The wing is the outer body of a triangular toy quadcopter and the duct round each 45 mm propeller; it takes knocks, should weigh under 25 g, and the shop moulds nothing below 150 g per litre. Heights count from the floor and (x, y) from midway between the side rotors, nose toward -y: rotors stand at (0, -60), (±48, 0) and (0, 53), blades 34 to 40 high with 1.5 mm of sway, over arms whose supports end at 18. It sits on a 37 x 57 mm tray (y -32 to 25, top 21.2, beads 1.2 high at x = ±17), located at x = ±15.5, y = -30.3 and 23.5 round a circuit board, and is clamped from above by a 27 x 54 mm cover centred at y = -5, underside at 44.7, with a 19.8 x 31.8 mm rib and 6.4 mm bosses at (±9.2, -27.5) and (±9.2, 17.5), which sit on 4.2 mm posts of the tray, and a gate scar in the middle of its tail edge; 200,000 a year.

Knocks and a 25 g limit point to injected foam, but solid it would weigh about 40 g. I core it out from below to walls of about 3 mm, which brings it to 20 g, and keep every wall drafted so that it draws straight off the core.

The ducts are narrowest at the seam, 49 mm at height 31, which leaves 2 mm beside the blades. They open by 0.6° both ways, so the mould can part there. A small stepped lip marks the inlet and a radius rounds the outlet at 18.

Walls round the board's room stand on the tray. They end at 20.9, so the tray presses 0.3 mm into them and the beads 1.5 mm. The room stays open at its corners for leads and air. On top, a spine carries the cover's recess, whose floor at 45.0 is also squeezed 0.3 mm. A 20 x 32 mm hatch takes the cover's rib, and 6.8 mm holes clear its bosses. A shallow skid stands under each leading edge.

The model, in build123d:

```python
"""Wing."""

import functools
import math
from build123d import *

ROTORS = {"nose": (0, -60), "right": (-48, 0), "tail": (0, 53), "left": (48, 0)}
DECK, SEAM, UNDERSIDE, BELLY = 41, 31, 25, 18
FOAM_WALL, FOAM_DRAFT = 3.05, 0.6
PLAN_SEAM = [(0, -124, 5), (130.5, 38, 5), (114, 56.5, 4), (87.5, 28.5, 14), (41.5, 73, 8), (33, 71, 3), (0, 90, 7)]
PLAN_DECK = [(0, -103, 10), (122.5, 43, 1), (119, 46.5, 1), (88, 13, 20), (37, 63, 4), (30, 68.5, 3), (0, 86, 5)]
PLAN_UNDER = [(0, -121, 3), (128, 38, 3), (114, 53.5, 2), (87.5, 26, 16), (41, 71, 6), (32.5, 69, 3), (0, 88, 5)]
SHOULDER = [(SEAM, 0, 0, 0), (32.4, 0.005, 0.015, 0.01), (33.9, 0.015, 0.05, 0.035), (35.5, 0.05, 0.11, 0.12), (37.2, 0.15, 0.22, 0.33),
            (38.7, 0.35, 0.37, 0.59), (39.9, 0.6, 0.56, 0.8), (40.65, 0.83, 0.77, 0.93), (DECK, 1, 1, 1)]
DROOP, ROUND, BEVEL = 1, 2, 3
CORNER_KINDS = [DROOP, ROUND, BEVEL, BEVEL, BEVEL, ROUND, ROUND]
CHINE = [(SEAM, -0.15), (29, -0.08), (27.3, 0.06), (26.1, 0.28), (25.35, 0.56), (UNDERSIDE, 0.85)]  # it starts 0.3 mm proud, and so draws the seam round the edge
PLAN_MOUTH = [(0, -119.5, 3), (126.6, 37.7, 2), (113.9, 52.1, 2), (87.7, 24.3, 17), (40.6, 69.7, 4), (30, 67, 3), (0, 70, 20)]
PLAN_ROOF = [(0, -102, 8), (120.6, 41.1, 1), (118.2, 44.3, 1), (88, 12, 21), (37, 62, 3), (29, 63.5, 3), (0, 68, 20)]
ROOF = DECK - FOAM_WALL
VAULT = [(BELLY - 1, 0, 0, 0), (33, 0.03, 0.09, 0.045), (35, 0.16, 0.19, 0.36), (36.2, 0.37, 0.36, 0.6), (37.2, 0.67, 0.6, 0.83), (ROOF, 1, 1, 1)]
SKID_AT, SKID_ANGLE = (88.6, -10.3), 51.2
SKID = [(15, 3.2, 0.1, 23.6), (30, 3.7, 0, 29), (31, 2.4, 0.8, 35.5)]  # length, width, shift inboard and height of its sole, its root, and its end in the vault
DUCT_D, THROAT_D, LIP_DEPTH, LIP_STEP, OUTLET_R = 50, 49, 1.4, 0.3, 1.2
SPINE_FOOT, SPINE_FOOT_Y, SPINE_TOP, SPINE_H = (37, 80), -7, (29, 57), 4.2
PAD_FOOT = [(12, 67), (23, 74.5), (35, 69), (36.5, 49), (19, 43)]
PAD_TOP = [(14, 67), (23, 73), (33, 67.5), (33.5, 51), (20, 46)]
PAD_ROOT, PAD_H = 36.5, 2.5
ROOM_W, ROOM_Y, SIDE_WALL_Y, END_WALL_W, BRIDGE_L = 31, (-30.3, 23.5), (-22, 15), 22, 20
HATCH, POST_HOLE_D = (20, 32), 6.8  # under the top cover
FOAM_SQUEEZE, SEAT_SQUEEZE = 0.3, 0.3  # how far the top cover and the tray press into the foam
GATE_RELIEF = (4.5, 1.6)  # room for the scar of the cover's gate
DRAFT = 0.55
TRAY_TOP = 21.2
COVER_W = 27
COVER_L = 54
COVER_R = 3
COVER_Y = -5
COVER_Z = 44.7
COVER_SCREWS = [(x, y) for y in (-22.5, 22.5) for x in (-9.2, 9.2)]  # from the cover's middle
POSTS = [(x, y + COVER_Y) for x, y in COVER_SCREWS]


def lean(height, draft):
    return abs(height) * math.tan(math.radians(draft))


def prism(w, l, r, at, z0, z1, draft=DRAFT):
    """w x l with corners r at z0, drawn up or down to z1. It narrows by the draft, or widens if that is negative."""
    if draft < 0:
        more = lean(z1 - z0, -draft)
        return prism(w + 2 * more, l + 2 * more, r and r + more, at, z1, z0, -draft)
    with BuildPart() as p:
        with BuildSketch(Plane((*at, z0), (1, 0, 0), (0, 0, math.copysign(1, z1 - z0)))):
            RectangleRounded(w, l, r) if r else Rectangle(w, l)
        extrude(amount=abs(z1 - z0), taper=draft)
    return p.part


def turned(profile, at=(0, 0)):
    """A profile of (radius, height), revolved about an upright axis."""
    with BuildPart() as p:
        with BuildSketch(Plane.XZ):
            Polygon(*profile, align=None)
        revolve(axis=Axis.Z)
    return p.part.moved(Location(at))


def peg(d, at, z0, z1, draft=DRAFT):
    """A boss, pin or hole of diameter d at z0, drafted like a prism."""
    return turned([(0, z0), (d / 2, z0), (d / 2 - lean(z1 - z0, draft), z1), (0, z1)], at)


def outline(corners, z):
    """A half outline, mirrored and rounded, at height z."""
    ring = [*corners, *[(-x, y, r) for x, y, r in corners[-2:0:-1]]]
    with BuildSketch(Plane.XY.offset(z)) as s:
        Polygon(*[corner[:2] for corner in ring], align=None)
        for x, y, r in ring:
            fillet(s.vertices().sort_by_distance((x, y, 0))[0], r)
    return s.sketch


def between(first, last, shares):
    return [tuple(u + (v - u) * share for u, v in zip(a, b)) for a, b, share in zip(first, last, shares)]


def duct():
    """Narrowest at the seam, with a stepped lip at the inlet and a rounded outlet."""
    throat, lip, low = THROAT_D / 2, DECK - LIP_DEPTH, BELLY + OUTLET_R
    step, exit_r = throat + lean(lip - SEAM, FOAM_DRAFT), throat + lean(SEAM - low, FOAM_DRAFT)
    with BuildPart() as p:
        with BuildSketch(Plane.XZ):
            with BuildLine():
                wall = Polyline((0, DECK + 6), (DUCT_D / 2 + 0.4, DECK + 6), (DUCT_D / 2 + 0.2, DECK + 0.1), (step + LIP_STEP + 0.05, DECK - 0.3),
                                (step + LIP_STEP, lip), (step, lip), (throat, SEAM), (exit_r, low))
                outlet = TangentArc(wall @ 1, (exit_r + OUTLET_R * 0.8, BELLY), tangent=wall % 1)
                Polyline(outlet @ 1, (exit_r + OUTLET_R, BELLY - 1), (0, BELLY - 1), wall @ 0)
            make_face()
        revolve(axis=Axis.Z)
    return p.part


def skin(first, last, rows):
    return [outline(between(first, last, [row[kind] for kind in CORNER_KINDS]), row[0]) for row in rows]


def inner_walls():
    """The walls of the four ducts, and those of the board's room, which stand on the frame's tray."""
    top, seat = ROOF + 1, TRAY_TOP - SEAT_SQUEEZE
    with BuildPart() as p:
        add([peg(THROAT_D + 2 * (FOAM_WALL + lean(SEAM - BELLY, FOAM_DRAFT)), at, BELLY, top, -FOAM_DRAFT) for at in ROTORS.values()])
        for side in (1, -1):
            add(prism(FOAM_WALL, SIDE_WALL_Y[1] - SIDE_WALL_Y[0], 1, (side * (ROOM_W + FOAM_WALL) / 2, sum(SIDE_WALL_Y) / 2), seat, top, -FOAM_DRAFT))
            add(prism(7, BRIDGE_L, 0, (side * (ROOM_W / 2 + 5), 0), seat, top, -FOAM_DRAFT))
        for y in ROOM_Y:
            add(prism(END_WALL_W, 5, 1, (0, y + math.copysign(2.5, y)), seat, top, -FOAM_DRAFT))
    return p.part


@functools.cache
def make_wing():
    with BuildPart() as p:
        # Upper skin: a drooped nose, round leading edges and tips, a bevel along the trailing edge.
        loft(skin(PLAN_SEAM, PLAN_DECK, SHOULDER))
        # The edge rolls under below the seam.
        loft([outline(between(PLAN_SEAM, PLAN_UNDER, [share] * len(PLAN_SEAM)), z) for z, share in CHINE])
        # The spine between nose and tail ducts.
        with BuildSketch(Plane.XY.offset(DECK - 0.5)), Locations((0, SPINE_FOOT_Y)):
            RectangleRounded(*SPINE_FOOT, 2)
        with BuildSketch(Plane.XY.offset(DECK + SPINE_H)), Locations((0, COVER_Y)):
            RectangleRounded(*SPINE_TOP, COVER_R + 1)
        loft()
        for side in (1, -1):
            # A raised pad beside the tail duct.
            for corners, z in ((PAD_FOOT, PAD_ROOT), (PAD_TOP, DECK + PAD_H)):
                with BuildSketch(Plane.XY.offset(z)) as pad:
                    Polygon(*[(side * x, y) for x, y in corners][::-side], align=None)
                    fillet(pad.vertices(), 1)
            loft()
        # The hollow is cut after the pads, so that nothing reaches into it sideways. The ducts stand in it, and reach further down.
        loft(skin(PLAN_MOUTH, PLAN_ROOF, VAULT), ruled=True, mode=Mode.SUBTRACT)
        for side in (1, -1):
            # A shallow skid under the leading edge runs up the hollow's wall.
            for length, width, shift, z in SKID:
                with BuildSketch(Plane.XY.offset(z)), Locations(Location((side * SKID_AT[0], SKID_AT[1]), side * SKID_ANGLE)), Locations((0, shift)):
                    SlotOverall(length, width)
            loft(ruled=True)
        add(inner_walls())
        with Locations(*ROTORS.values()):
            add(duct(), mode=Mode.SUBTRACT)
        # From above: the cover's recess, the hatch under it and the holes for its posts.
        top = DECK + SPINE_H + 1
        add(prism(COVER_W + 0.6, COVER_L + 0.6, COVER_R + 0.3, (0, COVER_Y), COVER_Z + FOAM_SQUEEZE, top, -3), mode=Mode.SUBTRACT)
        add(prism(*GATE_RELIEF, 0.5, (0, COVER_Y + COVER_L / 2), COVER_Z - 0.5, top, -3), mode=Mode.SUBTRACT)
        add(prism(*HATCH, 4, (0, COVER_Y), ROOF, top, -FOAM_DRAFT), mode=Mode.SUBTRACT)
        add([peg(POST_HOLE_D, at, ROOF, top, -FOAM_DRAFT) for at in POSTS], mode=Mode.SUBTRACT)
    return p.part


result = make_wing()
```
